Above the knee space of a test bench a drawer runs, and the operator's legs must be kept from its underside. Let zero be the top of the front cross tube, at its front face. That tube is 50 mm deep. Two posts, 50 mm wide and 417 mm apart, show flat front faces 383 mm behind zero and run up past it. The drawer's underside is 24 mm above zero, and when shut it reaches back to 377 mm. Side panels of the knee space end 1 mm below zero. The only load is a knee or a hand pushed upward. Twenty are needed each year.

There are two places to hold on to: the top of the cross tube in front, and the faces of the two posts behind. So the piece is a flat sheet with a single fold at its rear edge.

The sheet is 1.2 mm DC01, 497 mm wide and 358 deep. It starts 25 mm behind the tube's front face and so rests on half of the tube. It is 80 mm wider than the opening, so it laps 40 mm of each post and covers the tops of the side panels.

At the back it turns up by 12 mm. That flange gives a flat face to weld to the posts and stiffens the long rear edge. Turned down, it would stand in the knee space as an edge. Up to 12 mm it still leaves 12 mm under the drawer.

The piece is laser-cut, folded, welded in and coated with the frame.

CAD program (CadQuery, mm):

```python
"""Knee roof. The top of the front cross tube is z = 0; its front face lies at y = -333, and y grows toward the posts."""

import cadquery as cq

SIDES = (-1, 1)

Y_FRONT = -333
TUBE = 50
FRONT_RAIL_Y = Y_FRONT + TUBE / 2
KNEE_X = {-1: -245, 1: 172}  # the knee opening's two sides
KNEE_POST_X = {s: KNEE_X[s] + s * TUBE / 2 for s in SIDES}
MID_POST_Y = 75
PLATE_Y = MID_POST_Y - TUBE / 2
PANEL_T = 1.2
FLANGE_HEIGHT = 12

x_min, x_max = KNEE_POST_X[-1] - 15, KNEE_POST_X[1] + 15
bend = 2 * PANEL_T  # outer bend radius

roof = (
    cq.Workplane("YZ", origin=(x_min, 0, 0))
    .moveTo(FRONT_RAIL_Y, 0)
    .lineTo(PLATE_Y - bend, 0)
    .tangentArcPoint((PLATE_Y, bend), relative=False)
    .lineTo(PLATE_Y, FLANGE_HEIGHT)
    .lineTo(PLATE_Y - PANEL_T, FLANGE_HEIGHT)
    .lineTo(PLATE_Y - PANEL_T, bend)
    .tangentArcPoint((PLATE_Y - bend, PANEL_T), relative=False)
    .lineTo(FRONT_RAIL_Y, PANEL_T)
    .close()
    .extrude(x_max - x_min)
)

result = roof
```
